Where a sprayer drone's arms leave its body, water and chemical mist must not follow them in. Each arm is a 35 mm round tube passing through a 39 mm hole in a plastic shell 2 to 3 mm thick, which is split along the arm's middle. Inside, the tube is held by a clamp with a flat end face. The shell's outer surface lies 11 mm beyond that face at two of the arms and 14.4 mm at the other four. The seal has to allow for small errors in how the shell halves sit, and for an arm that trembles in flight. It is hosed down daily. 12,000 a year, six to a drone.

The gap round the tube is 2 mm, and it moves, so I want something soft that stays squeezed. A ring of closed-cell foam rubber does this, cut from extruded tube with no mould. Open cells would soak up the water and pass it on.

Its bore is 34.5 mm, so it grips the 35 mm arm by its own stretch and needs no glue. The outside is 41 mm. That leaves about 3.2 mm of foam on the arm, which the 39 mm hole presses into 2 mm, a squeeze of 38%. The two shell halves close on it from above and below.

The length is 14 mm. Pushed against the clamp's face, the ring comes within half a millimetre of the outside at the four farther holes. At the two nearer ones it stands out by 3 mm, which does no harm and saves a second length.

The part in build123d (millimetres):

```python
"""Arm collar."""

from build123d import *

STANDING = (Align.CENTER, Align.CENTER, Align.MIN)
COLLAR_D, COLLAR_T = 41, 14  # it lies against the root clamp and seals the arm in the shells, which stand furthest out at the front and rear arms
TUBE_D = 35
COLLAR_WALL = (COLLAR_D - TUBE_D + 0.5) / 2  # stretched over the tube


def rod(at, along, d, length, end_d=None, mode=Mode.ADD):
    """A round boss or bore in the open part; with end_d, a cone."""
    with Locations(Plane(at, z_dir=along)):
        if end_d is None:
            Cylinder(d / 2, length, align=STANDING, mode=mode)
        else:
            Cone(d / 2, end_d / 2, length, align=STANDING, mode=mode)


def drill(bores):
    """Drills the open part."""
    for bore in bores:
        rod(bore.at, bore.along, bore.d, bore.depth, mode=Mode.SUBTRACT)


d = COLLAR_D
wall = COLLAR_WALL
length = COLLAR_T
holes = ()

with BuildPart() as piece:
    with BuildSketch(Plane.YZ):
        Circle(d / 2)
        Circle(d / 2 - wall, mode=Mode.SUBTRACT)
    extrude(amount=length)
    drill(holes)

result = piece.part
```
